Design the gripping jaw of a hand-worked wooden claw that picks up classroom objects up to 80 mm across, such as a 50 g roll of tape. Two identical jaws face each other, so 40,000 a year are needed. From the straight link's pin as datum, the crank's pin lies 28.5 mm away at 151.5° to the jaw's length. Both pins are 2.3 mm thick, and the jaw turns on both. When shut, the datum pin is 10.7 mm from the claw's centre line, the jaw leans 6.3° inward, and the tips must meet first, about 68 mm ahead of the pin. Wide open, the pin is 46.6 mm from the centre line and the claw may reach 80 mm from it. A pupil's full push can then put 18.5 N on the tip. Children handle it.

What touches the object matters most here, and laser cutting gives teeth and a hooked tip in 3 mm plywood at no extra cost.

The inner edge is hollowed on a 65 mm radius to take round things, with six teeth along it. Their points are blunted to 0.4 mm for children's fingers, and the roots between them are blended to 3 mm. Ahead of the teeth, the tip hooks inward. Its point is cut back to a small land that lies on the centre line when shut, so the jaws meet flat rather than point to point.

The back is a 77.5 mm arc, which leaves the jaw deepest near the pins and slim at the tip, as the bending needs. Halfway along it is 13 mm deep: 18.5 × 32 = 592 N·mm on 84 mm³ gives 7 MPa. Wide open, the back reaches about 70 mm from the centre line.

Both holes are 2.5 mm, loose by 0.2 mm, since both pins are held by the links.

CAD program (build123d, mm):

```python
"""Jaw."""

from math import acos, atan2, cos, degrees, hypot, radians, sin, sqrt
from build123d import *

PLY = 3
TAIL_D = 2.3
RUNNING_PLAY = 0.2
RUNNING_HOLE = TAIL_D + RUNNING_PLAY
CRANK_PIVOT = (0, 19.5)
LINK_PIVOT = (19, 5.7)
SLIDER_PIN_Y = 7.3
CURVED_L = 49
STRAIGHT_L = 42.5
CRANK_SHORT = 17.5
CRANK_LONG = 32
CRANK_ELBOW = 98
HEEL_L = 28.5
HEEL_ANGLE = 151.5
JAW_BOSS_R = 4.5
HEEL_TOP_ANGLE = 84
THROAT_ANGLE = -58
BACK_CENTRE = (22, -57)
BACK_R = 77.5
BACK_ANGLES = (110, 55)
WAIST_R = 30
GULLET_CENTRE = (37, -59)
GULLET_R = 65
GULLET_ANGLES = (118, 63)
JAW_TIP = (69.4, -4.1)  # its point is cut back to a land, on which the two jaws meet
TEETH = 6
TOOTH_FIRST = 113.5
TOOTH_PITCH = 9.15
TOOTH_H = 4.9
TOOTH_W = 4.6
TOOTH_RAKE = 0.6
TOOTH_ROOT = 0.2
TOOTH_BLEND_R = 3
POINT_R = 0.4  # blunts the teeth
CRANK_ENDS = (139, 66.5)  # the crank's angle with the claw wide open, and shut


def polar(radius, angle, centre=(0, 0)):
    return (centre[0] + radius * cos(radians(angle)), centre[1] + radius * sin(radians(angle)))


def heading(a, b):
    return degrees(atan2(b[1] - a[1], b[0] - a[0]))


def linkage(crank_angle):
    """Slider pin, elbow, heel and jaw pin of the left side at this angle of the crank."""
    elbow = polar(CRANK_SHORT, crank_angle, CRANK_PIVOT)
    heel = polar(CRANK_LONG, crank_angle - 180 + CRANK_ELBOW, elbow)
    span = hypot(heel[0] - LINK_PIVOT[0], heel[1] - LINK_PIVOT[1])
    spread = degrees(acos((STRAIGHT_L**2 + span**2 - HEEL_L**2) / (2 * STRAIGHT_L * span)))
    jaw_pin = polar(STRAIGHT_L, heading(LINK_PIVOT, heel) - spread, LINK_PIVOT)
    slider_pin = (elbow[0] - sqrt(CURVED_L**2 - (elbow[1] - SLIDER_PIN_Y) ** 2), SLIDER_PIN_Y)
    return slider_pin, elbow, heel, jaw_pin


SHUT_HEEL, SHUT_JAW_PIN = linkage(CRANK_ENDS[1])[2:]
SHUT_JAW_ANGLE = heading(SHUT_JAW_PIN, SHUT_HEEL) - HEEL_ANGLE

heel = polar(HEEL_L, HEEL_ANGLE)
under = HEEL_ANGLE + 90
heel_top, heel_under = polar(JAW_BOSS_R, HEEL_TOP_ANGLE, heel), polar(JAW_BOSS_R, under, heel)
boss_under, throat = polar(JAW_BOSS_R, under), polar(JAW_BOSS_R, THROAT_ANGLE)
waist, nose = (polar(BACK_R, a, BACK_CENTRE) for a in BACK_ANGLES)
gullet_rear, gullet_front = (polar(GULLET_R, a, GULLET_CENTRE) for a in GULLET_ANGLES)
with BuildPart() as jaw:
    with BuildSketch() as outline:
        with BuildLine():
            Line(heel_top, waist)
            RadiusArc(waist, nose, BACK_R)
            TangentArc(nose, JAW_TIP, tangent=polar(1, BACK_ANGLES[1] - 90))
            Line(JAW_TIP, gullet_front)
            RadiusArc(gullet_rear, gullet_front, GULLET_R)
            Line(gullet_rear, throat)
            RadiusArc(throat, boss_under, JAW_BOSS_R)
            Line(boss_under, heel_under)
            RadiusArc(heel_under, heel_top, JAW_BOSS_R)
        make_face()
        fillet(outline.vertices().sort_by_distance(waist)[0], WAIST_R)
        with Locations(Rot(0, 0, -SHUT_JAW_ANGLE) * Pos(JAW_TIP[0], -SHUT_JAW_PIN[1])):  # the land lies on the centre line when shut
            Rectangle(2 * TOOTH_W, TOOTH_H, align=(Align.CENTER, Align.MAX), mode=Mode.SUBTRACT)
        with Locations(GULLET_CENTRE):
            with PolarLocations(GULLET_R, TEETH, TOOTH_FIRST, -TEETH * TOOTH_PITCH):
                Polygon((-TOOTH_H, -TOOTH_RAKE), (TOOTH_ROOT, -TOOTH_W / 2), (TOOTH_ROOT, TOOTH_W / 2), align=None)
        fillet(outline.vertices().sort_by_distance(GULLET_CENTRE)[:TEETH], POINT_R)
        roots = outline.vertices().filter_by(lambda v: abs(v.distance_to(GULLET_CENTRE) - GULLET_R) < 0.01)
        fillet(roots.sort_by(Axis.X)[1:-1], TOOTH_BLEND_R)
    extrude(amount=PLY, dir=(0, 0, 1))
    with Locations((0, 0), heel):
        Hole(RUNNING_HOLE / 2)

result = jaw.part
```
